Fingers hold this piece to turn the crank of a small demonstration generator, about 120 turns a minute. It stands at right angles on the front of a flat brass arm.

- The arm is 5 mm thick, with a 5 mm through hole at 47.5 mm from the crank axis.
- Round the hole the arm's front face is flat for about 7.2 mm of its width; the arm ends 4.5 mm beyond the hole's centre.
- Nothing may reach past the arm's tip, which clears the table by only 5 mm.
- Nothing may stand out behind the arm.
- It must bear a careless 50 N push at its free end, and look right on a nineteenth-century instrument.
- The arm is hard-rolled and must not be softened when the two are joined.
- 200 a year.

A plain fixed pin suits the period, and polished brass lets the fingers slide round it. I make it 28 mm long for two fingers and 4 mm thick. Pushed with 50 N at the end, it bends most where it leaves its collar: 50 x 26.8 / 6.28 = 213 MPa, which drawn C360 bar bears.

It is soft-soldered, since brazing heat would soften the arm. A 4.9 mm spigot leaves 0.1 mm on the diameter for solder and ends flush with the arm's back.

An oblong collar, 11 x 7 x 1.2 mm, spreads the bending over the arm's face. It is set 1 mm towards the crank axis, so its outer end is level with the arm's tip and goes no nearer the table, while its 7 mm width stays on the flat. Pin and spigot are turned from both ends, and the collar is then milled to shape.

CAD program (CadQuery, mm):

```python
"""Crank pin."""

import cadquery as cq

ARM_T = 5
SPIGOT_D = 5
SOLDER_GAP = 0.1
HANDLE_D, HANDLE_L, COLLAR_X, COLLAR_L, COLLAR_W, COLLAR_T = 4, 28, -1, 11, 7, 1.2

handle = cq.Workplane("XY").circle(HANDLE_D / 2).extrude(HANDLE_L).faces(">Z").edges().chamfer(0.4)

# the collar is oblong, and lies along the arm
collar = cq.Workplane("XY").pushPoints([(COLLAR_X, 0)]).slot2D(COLLAR_L, COLLAR_W).extrude(COLLAR_T)

spigot = cq.Workplane("XY").circle((SPIGOT_D - SOLDER_GAP) / 2).extrude(-ARM_T)

result = collar.union(handle).union(spigot)
```
